This piece lets a hull swivel while it is moved along a crossbeam, and then locks it there. Four a year.

Datum: the swivel axis, at mid-height of the beam's two 15 mm bars. Their facing sides are 10.5 mm fore and aft of it. Each has a slot 3.4 mm wide and 4.7 mm deep, with weak lips 1.2 mm thick and a stiff core behind. The hull's pin is 5.95 mm in diameter and vertical. Its flange is 3.15 mm above the datum, and the hull's rail is 7.5 mm below.

An M3 lock screw comes from the front through the front bar, on the datum height. Its tip stops 5.8 mm from the axis. It pulls with up to 1.5 kN, which must not load the lips. At the closed setting the axis is 9.5 mm from a 6 mm stop pin on the beam's centreline, and it must get there. In use the hull drags with 50 N along the boat. Fresh water, often reset.

The lock screw must pinch the front bar's core, so the front tongue is 5 mm long. It touches the bottom of the slot while the body stays 0.3 mm off the lips. The middle 4 mm of the tongue is notched for the screw, which leaves 8.5 × 3.1 = 26 mm² in contact. At 1.5 kN that is 57 MPa, which the aluminium core can stand. The after tongue is 3 mm long and only guides.

I mill it from 303 stainless, because the small M3 thread is used at every reset and the piece stays wet. The screw has 4.4 mm of thread before its tip.

The block is 12.5 mm long, so it stops 0.25 mm past the closed hole and the screw can always find that hole. A 6 mm bore gives the pin 0.05 mm of play. The body reaches from 3 mm above the datum to 6.6 mm below, clear of both flange and rail.

The part in OpenSCAD (millimetres):

```openscad
// Swivel slider. Its tongues ride in the facing slots of the bars; the lock screw, at z = 0, draws the front one against the front bar's core.

$fn = 96;
eps = 0.01;

BAR = 15;
SLOT = 3.4;
SLOT_DEPTH = 4.7;
BAR_X = 18;
SLIDER_LENGTH = 12.5;
SLIDER_ABOVE = 3;
SLIDER_BELOW = 6.6;
LIP_GAP = 0.3;  // the slider bears on the front bar's core, and stays this far off its lips
SLIDER_WIDTH = 2 * BAR_X - BAR - 2 * LIP_GAP;
TONGUE = 3;
TONGUE_THICK = 3.1;
TONGUE_NOTCH = 4;
CORE_TONGUE = SLOT_DEPTH + LIP_GAP;
SWIVEL_BORE = 6;

module body() {
    translate([-SLIDER_WIDTH / 2, -SLIDER_LENGTH / 2, -SLIDER_BELOW])
        cube([SLIDER_WIDTH, SLIDER_LENGTH, SLIDER_BELOW + SLIDER_ABOVE]);
}

module tongues() {
    difference() {
        translate([-SLIDER_WIDTH / 2 - TONGUE, -SLIDER_LENGTH / 2, -SLOT / 2])
            cube([SLIDER_WIDTH + TONGUE + CORE_TONGUE, SLIDER_LENGTH, TONGUE_THICK]);
        translate([SLIDER_WIDTH / 2 - eps, -TONGUE_NOTCH / 2, -BAR / 2])
            cube([CORE_TONGUE + 2 * eps, TONGUE_NOTCH, BAR]);
    }
}

module slider() {
    difference() {
        union() {
            body();
            tongues();
        }
        translate([0, 0, -SLIDER_BELOW - eps])
            cylinder(h = SLIDER_BELOW + SLIDER_ABOVE + 2 * eps, r = SWIVEL_BORE / 2);
        rotate([90, 0, 90])
            cylinder(h = SLIDER_WIDTH / 2 + eps, r = 3 / 2);
    }
}

slider();
```
